The propeller hub needs a nose cap that carries the air smoothly on to the engine cowl, whose round front is 152 mm across. Crews also start the engine here: a hand-held starter with a rubber cup is pushed on the cap and turns it.

Measure forward from the propeller flange. The cowl's front stands 4 mm behind it.
- 0 to 2: a backplate of 149 mm diameter.
- 2 to 36: the hub, with three blades at 120°. Where they leave the cap, each fills about 28 mm round the circle and 32 mm along the shaft, centred at 19.
- 36 to 40: a washer of 56 mm diameter. In its middle the shaft ends at 39, with an M5 thread 12 deep. Round it, six screw heads on a 42 mm circle stand up to 45.

It turns at 2,250 rpm, anticlockwise seen from the front, and must come off with one tool. 24 a year.

One central screw is the quickest fixing, and the shaft's end already has its thread. The cap is a 28 mm skirt with a dome on it, 152 mm across and 105 mm long, to meet the cowl in line.

At 2,250 rpm the rim moves at 18 m/s, which would stress a whole ring by only about 0.3 MPa. But the blade openings part the skirt into three flaps, which bend outward. Even as flat strips 38 mm long they would see about 16 MPa, a third of what printed PA12 bears. A wall of 1.35 to 1.4 mm in printed PA12 is enough. Spun aluminium would need a former.

The skirt fits round the backplate with 0.15 mm of play, and a ledge inside rests on it, which centres the cap. A 16 mm post inside reaches down to the washer round the shaft's end, clear of the screw heads. Under the screw's head it keeps 4 mm of nylon, so an M5 x 14 engages 9 mm.

The blade openings are 38 mm wide and open to the rear, so the cap slides on over a mounted propeller. If the starter makes it slip, their edges come against the blades. That takes about 5 mm, or 4°, and it is anticlockwise, which drags the screw loose. So the screw goes in with medium threadlocker, fresh each time and left to set before the next start. The same hex key still undoes it.

CAD program (build123d, mm):

```python
"""Spinner, about the z axis, which points forward from the propeller flange at z = 0."""

from build123d import *

GLUE = 0.15  # bond line
FIT = 2 * GLUE  # clearance of printed and laser-cut holes
CLEARANCE = {3: 3.4, 4: 4.5, 5: 5.5, 6: 6.6}  # ISO 273
DRIVER_X = 252
BACKPLATE_D, BACKPLATE_T, HUB_L, WASHER_T = 149, 2, 34, 4
HUB_X = DRIVER_X + BACKPLATE_T
SHAFT_END = HUB_X + HUB_L + WASHER_T
SPINNER_R = 76
SPINNER_L = 104
CUT, KEEP = Mode.SUBTRACT, Mode.INTERSECT
FORE = (1, 0, 0)  # only a name for x, which lies across this part
LEFT = (0, 1, 0)
RIGHT = (0, -1, 0)
HERE = [Location()]


def facing(at, z, x=None):
    """A place whose z axis points along z."""
    return Location(Plane(origin=at, z_dir=z, x_dir=x or (LEFT if abs(z[0]) == 1 else FORE)))


def buttock(y):
    """The plane square to the y axis at y; its own x and y are the part's x and z, and it faces -y."""
    return facing((0, y, 0), RIGHT)


def pins(places, d, z0, z1, mode=Mode.ADD):
    """A round boss at each place, from z0 to z1 along its axis."""
    add([Solid.make_cylinder(d / 2, z1 - z0, Plane(p).offset(z0)) for p in places], mode=mode)


def holes(places, d, z0, z1):
    pins(places, d, z0, z1, CUT)


def slab(place, length, width, radius, z0, z1, mode=Mode.ADD):
    """A pad or pocket with round corners."""
    with BuildSketch(Plane(place).offset(z0)) as outline:
        RectangleRounded(length, width, radius)
    extrude(outline.sketch, amount=z1 - z0, mode=mode)


def spun(profile, place=Location(), mode=Mode.ADD):
    """A profile of (diameter, z) revolved about the place's axis."""
    face = Face(Wire.make_polygon([(d / 2, 0, z) for d, z in profile]))
    revolve(place * face, Axis.Z.located(place), mode=mode)


def sleeve(bore, d, length, z=0):
    with BuildPart() as part:
        spun([(bore, z), (d, z), (d, z + length), (bore, z + length)])
    return part.part


def dome(radius, length, place):
    """Half an ellipsoid standing on the place."""
    with BuildPart() as part:
        with BuildSketch(Plane.XZ):
            Ellipse(radius, length)
            Rectangle(radius, length, align=(Align.MIN, Align.MIN), mode=KEEP)
        revolve(axis=Axis.Z)
    return place * part.part


BLADE_TURNS = [Rot(0, 0, 120 * k) for k in range(3)]
SPINNER_SEAT = SHAFT_END - DRIVER_X + 4

skirt = SPINNER_L - SPINNER_R
with BuildPart() as spinner:
    pins(HERE, 2 * SPINNER_R, 0, skirt)
    add(dome(SPINNER_R, SPINNER_R + 1, Pos(0, 0, skirt)))
    with BuildPart(mode=CUT):
        pins(HERE, BACKPLATE_D + FIT, 0, skirt)
        add(dome(BACKPLATE_D / 2 + 0.15, SPINNER_R - 0.4, Pos(0, 0, skirt)))
        add(sleeve(BACKPLATE_D - 4, 2 * SPINNER_R, 3, BACKPLATE_T), mode=CUT)  # ledge on the backplate
        holes(HERE, 16, SHAFT_END - DRIVER_X, 2 * SPINNER_L)
    for turn in BLADE_TURNS:
        slab(turn * buttock(-50), 38, 2 * (BACKPLATE_T + HUB_L + 2), 12, 0, 40, CUT)
    holes(HERE, CLEARANCE[5], 0, SPINNER_SEAT)  # the screw goes in with medium threadlocker, since the starter can drag it loose
    holes(HERE, 10, SPINNER_SEAT, 2 * SPINNER_L)

result = spinner.part
```
